Two folding propeller blades have to be tied to a drone motor. This part is the lower of the two members that hold their pivots; a plate above holds the upper ends.

Take the centre of the motor's flat top as origin. A boss 14 mm across stands 4 mm high there, and the shaft's head, 11 mm across, ends at 5.5 mm. Four M3 threads lie 11.5 mm out, at 45 degrees to the blades' line. The pivots are stainless bushes, 10 mm across, 24 mm to each side. They come in from below, with conical heads 12 mm across that mustn't touch the motor. The blades' roots have their middle 12.8 mm up, about halfway between the two members.

At 6,500 rpm each blade pulls outward with 2.3 kN. Balance matters, so the blades must sit true to the shaft. It works outdoors in spray. Quantity: 6,000 a year.

The load is a straight pull between two holes, so a flat bar is enough. I cut it by laser from 6 mm plate in 6061-T6. At that thickness the shaft's head stays below the top face.

The bar is 66 mm long, 18 mm wide at the pivots and 28 mm in the middle, where it passes round the boss and the four screws. The weakest section is beside a pivot: (18 - 10) x 6, less the countersink, leaves 46 mm². Even a blade's whole pull, straight along the bar, would be 2,300 / 46 = 50 MPa, against a yield of 240 MPa, and the upper plate takes about half of it. Without that plate the pull would also bend the bar, as it acts 12.8 - 3 = 9.8 mm above the bar's middle: 2,300 x 9.8 = 22,500 N mm at each pivot. The bar isn't sized for that, so the rotor must never turn without the plate.

A laser's edge isn't true enough to centre a rotor. So the 14 mm pilot and the two 10 mm seats are reamed in one jig, and the bushes press in. Countersinks 12.8 mm across take in their heads, which end 0.1 mm short of the underside. Tumbling takes off the burrs, and anodising protects the bar.

The model, in build123d:

```python
"""Hub."""

import math
from collections import namedtuple
from build123d import *

CUT = Mode.SUBTRACT
UP = (0, 0, 1)
DOWN = (0, 0, -1)
BOTH = (1, -1)
M3_CLEAR = 3.4
BELL_BOSS = (14, 47)
HUB_T = 6
HUB_SCREW_R = 11.5
BLADE_R = 24
BLADE_BUSH_D = 10
HUB_SINK = 12.8


def sin(angle):
    return math.sin(math.radians(angle))


def cos(angle):
    return math.cos(math.radians(angle))


def tan(angle):
    return math.tan(math.radians(angle))


def polar(r, angle):
    return r * cos(angle), r * sin(angle)


def at(x, y, z, way=UP):
    """A place whose z axis points along way."""
    return Plane((x, y, z), z_dir=way).location


def outline(points, radius=0):
    """A face through corners (x, y) or (x, y, radius)."""
    if sum(a[0] * b[1] - a[1] * b[0] for a, b in zip(points, [*points[1:], points[0]])) < 0:
        points = points[::-1]
    face = Face(Wire.make_polygon([(p[0], p[1], 0) for p in points]))
    for p in points:
        if r := (p[2] if len(p) > 2 else radius):
            face = face.fillet_2d(r, [min(face.vertices(), key=lambda v: math.hypot(v.X - p[0], v.Y - p[1]))])
    return face


def mirrored(points):
    """An outline from its half on the +y side."""
    return [*points, *[(p[0], -p[1], *p[2:]) for p in points[::-1] if p[1]]]


def peg(d, z0, z1, x=0, y=0, draft=0, on=Plane.XY):
    """A cylinder or cone, d across at z0."""
    base, h = Plane((x, y, z0), z_dir=UP if z1 > z0 else DOWN), abs(z1 - z0)
    return on.location * (Solid.make_cone(d / 2, d / 2 - h * tan(draft), h, base) if draft else Solid.make_cylinder(d / 2, h, base))


def spun(profile, on=Plane.XY):
    """The profile (radius, z) revolved."""
    return on.location * Solid.revolve(Plane.XZ.location * outline(profile), 360, Axis.Z)


Bore = namedtuple("Bore", "at along d depth tap reamed sink", defaults=(0, False, 0))  # tap: depth of thread; sink: countersink's diameter


def drilled(bores):
    """The room of drilled holes; threads stand at their major diameter."""
    rooms = []
    for b in bores:
        r = (b.d - {3: 0.5, 4: 0.7}[b.d] if b.tap else b.d) / 2
        mouth = [(b.sink / 2, 0), (b.d / 2, (b.sink - b.d) / 2)] if b.sink else [(b.d / 2, 0)]
        thread = [(b.d / 2, b.tap), (r, b.tap)] if b.tap else []
        rooms.append(at(*b.at, b.along) * spun([(0, 0), *mouth, *thread, (r, b.depth), (0, b.depth + r / tan(59))]))
    return rooms


HUB_SCREWS = [polar(HUB_SCREW_R, 45 + 90 * k) for k in range(4)]
HUB_PLAN = mirrored([(BLADE_R + 9, 9, 8), (17, 9, 8), (10, 14, 8), (-10, 14, 8), (-17, 9, 8), (-BLADE_R - 9, 9, 8)])
HUB_BORES = [*[Bore((x, y, HUB_T), DOWN, M3_CLEAR, HUB_T + 1) for x, y in HUB_SCREWS], *[Bore((s * BLADE_R, 0, 0), UP, BLADE_BUSH_D, HUB_T + 4, reamed=True, sink=HUB_SINK) for s in BOTH]]

with BuildPart() as part:
    extrude(outline(HUB_PLAN), HUB_T)
    add([peg(BELL_BOSS[0], 0, HUB_T), *drilled(HUB_BORES)], mode=CUT)

result = part.part
```
